- Closes one side of a carriage that slides on an upright 40 mm column, and holds both the clamping screw and a lifting spring.
- Datum: the column's axis at the carriage's mid-height.
- Two guide bars, 180 mm tall and 12 mm thick, stand in front of and behind the column, centred ±30.15 mm from the axis. This part lies on their ends, 21 mm to the side of the axis. M6 screws pass through each bar at heights −75, 0 and 75.
- Clamping screw: M8, on the axis at height 0, pressing on the column with up to 2.5 kN.
- Gas spring: tube 15 mm in diameter, 50 mm behind the axis and 25.8 mm to its side; top at height 76.3, with an M6 stud 6 mm long. It pushes up with 55 N.
- Set by hand several times a day; 60 a year.

Screw, bars and spring all meet in one plane, so a single flat plate does the job. It is laser-cut from 9.53 mm 6061 aluminium, drilled, tapped and anodised.

The clamping screw bends the plate between the two rows of bolts: 2500 N × 60.3 mm / 4 = 38 N m. Even if only 60 mm of its height helped, less the 8 mm hole, the stress would be 48 MPa. The thickness also gives the M8 thread more than its own diameter of length.

The spring stands at mid-thickness, so its stud screws into the plate's edge. An ear reaches 60 mm back at the top, 13.6 mm high, with an M6 thread from below. Under the ear the plate ends 38 mm behind the axis, which clears the spring's tube by 4 mm.

The model, in CadQuery:

```python
"""Clamp cheek. Its ear stands on the gas spring.

x runs to the rear and y up, both from the column's axis at the carriage's mid-height; z = 0 is the face on the guide bars, 21 mm to the side of that axis, and z runs away from the column.
"""

import cadquery as cq

M6 = (6, 1, 5)
M8 = (8, 1.25, 6.8)
CLEAR = {3: 3.4, 4: 4.5, 5: 5.5, 6: 6.6, 8: 9}
TOP_T = 6.35
THICK_PLATE = 9.53
BAR = 40
TOP_Z = 720
TABLETOP_Z = TOP_Z + TOP_T
CARRIAGE_Z, CARRIAGE_H, GUIDE, GUIDE_PLAY, LIFT = 1030, 180, (42, 12), 0.15, 100
LINER_T = 4
GUIDE_Y = BAR / 2 + GUIDE_PLAY + LINER_T + GUIDE[1] / 2
GUIDE_BOLTS = (-75, 0, 75)
GUIDE_SCREWS = [(y, z) for y in (-GUIDE_Y, GUIDE_Y) for z in GUIDE_BOLTS]
GAS_SPRING = (15, 270)
GAS_SPRING_Y = 50
EAR_Z = TABLETOP_Z + LIFT + 10 + GAS_SPRING[1]

CHEEK_HALF = GUIDE_Y + GUIDE[1] / 2 + 2

half, ear, tip = CARRIAGE_H / 2, EAR_Z - CARRIAGE_Z, GAS_SPRING_Y + 10

cheek = (
    cq.Workplane("XY")
    .polyline([(-CHEEK_HALF, -half), (CHEEK_HALF, -half), (CHEEK_HALF, ear), (tip, ear), (tip, half), (-CHEEK_HALF, half)])
    .close()
    .extrude(THICK_PLATE)
    .edges("|Z")
    .fillet(3)
    .faces(">Z")
    .workplane(origin=(0, 0, THICK_PLATE))
    .pushPoints(GUIDE_SCREWS)
    .hole(CLEAR[6])
    .pushPoints([(0, 0)])
    .hole(M8[0])
)

ear_hole = (
    cq.Workplane("XZ", origin=(GAS_SPRING_Y, half, THICK_PLATE / 2))
    .circle(M6[0] / 2)
    .extrude(half - ear)
)

result = cheek.cut(ear_hole)
```
